To shake dust out of a sweeper's pleated filter, a small vibrating motor must act on the pleats from above. The filter is 400 mm wide and 200 long; its rim is 50 mm above the underside of a 2 mm deck, and the pleats' crests lie 2 mm below the rim. Two rubber mounts, 15 mm high with M4 threads, stand on the deck 217 mm either side of the filter's middle. The motor turns at 6,000 rpm, weighs 150 g with its weight, and is held by two M3 screws 38 mm apart, 88 mm off the middle. A 3 mm rubber pad will be glued between this part and the pleats and should press on them lightly. The hood overhead leaves 7 mm above the rim at the sides. Dusty air; 1,000 needed yearly.

The part has to press on the pleats and also be free to vibrate, so I make it a leaf spring across the filter. It is a strip of 3 mm S235, 54 mm wide, laser-cut, bent and zinc-plated, with its feet on the two rubber mounts.

The feet step up just outside the filter, by 33.5 mm from their underside to the strip's, so that the strip crosses the filter's rim with a gap of 0.5 mm. A step of 33 mm would lay it level with the rim, and it would beat on the rim as it shakes. The 3 mm pad below it still reaches 0.5 mm into the crests. As a simple beam over 410 mm the strip's rate is 48 × 210,000 × 121.5 / 410³ = 18 N/mm, so the pad presses with some 9 N, less what the rubber mounts give, without crushing the pleats.

At 3 mm the strip stays within the 7 mm under the hood, and its thickness takes the motor's M3 threads directly. The feet have 4.5 mm holes for the mounts' screws.

CAD program (CadQuery, mm):

```python
"""Shaker bridge. x runs along the filter, y across it and z up; the filter's middle is at x 600, y 0, and the deck's underside at z 446."""

import cadquery as cq

PLATE, SHEET = 3, 2
TOP_Z = 446
FILTER_X, FILTER_SIZE = 600, (200, 400, 50)
MOUNT_Y = 217
MOUNT_H = 15
SHAKER_Y = 88
RIM_GAP = 0.5  # keeps the shaking strip off the filter's rim; the 3 mm pad still reaches 0.5 into the pleats, whose crests lie 2 below the rim
SIDES = (-1, 1)

DECK_TOP = TOP_Z + SHEET
FILTER_TOP = TOP_Z + FILTER_SIZE[2]
SHAKER_SCREWS = [(-19, 0), (19, 0)]

y, top, foot = FILTER_SIZE[1] / 2 + 5, FILTER_TOP + RIM_GAP + PLATE / 2, DECK_TOP + MOUNT_H + PLATE / 2
half = PLATE / 2
end = MOUNT_Y + 9

bridge = (
    cq.Workplane("YZ", origin=(FILTER_X, 0, 0))
    .polyline([
        (-end, foot - half),
        (-y + half, foot - half),
        (-y + half, top - half),
        (y - half, top - half),
        (y - half, foot - half),
        (end, foot - half),
        (end, foot + half),
        (y + half, foot + half),
        (y + half, top + half),
        (-y - half, top + half),
        (-y - half, foot + half),
        (-end, foot + half),
    ])
    .close()
    .extrude(27, both=True)
)

# bent to an inside radius of one thickness
bridge = (
    bridge.edges("|X")
    .filter(lambda e: abs(e.Center().y) < MOUNT_Y and foot < e.Center().z < top)
    .fillet(PLATE)
)
bridge = (
    bridge.edges("|X")
    .filter(lambda e: abs(e.Center().y) < MOUNT_Y and not foot < e.Center().z < top)
    .fillet(2 * PLATE)
)

bridge = (
    bridge.copyWorkplane(cq.Workplane("XY", origin=(FILTER_X, 0, top + half)))
    .pushPoints([(0, s * MOUNT_Y) for s in SIDES])
    .hole(4.5)
)
bridge = (
    bridge.copyWorkplane(cq.Workplane("XY", origin=(FILTER_X, SHAKER_Y, top + half)))
    .pushPoints(SHAKER_SCREWS)
    .hole(3)
)

result = bridge
```
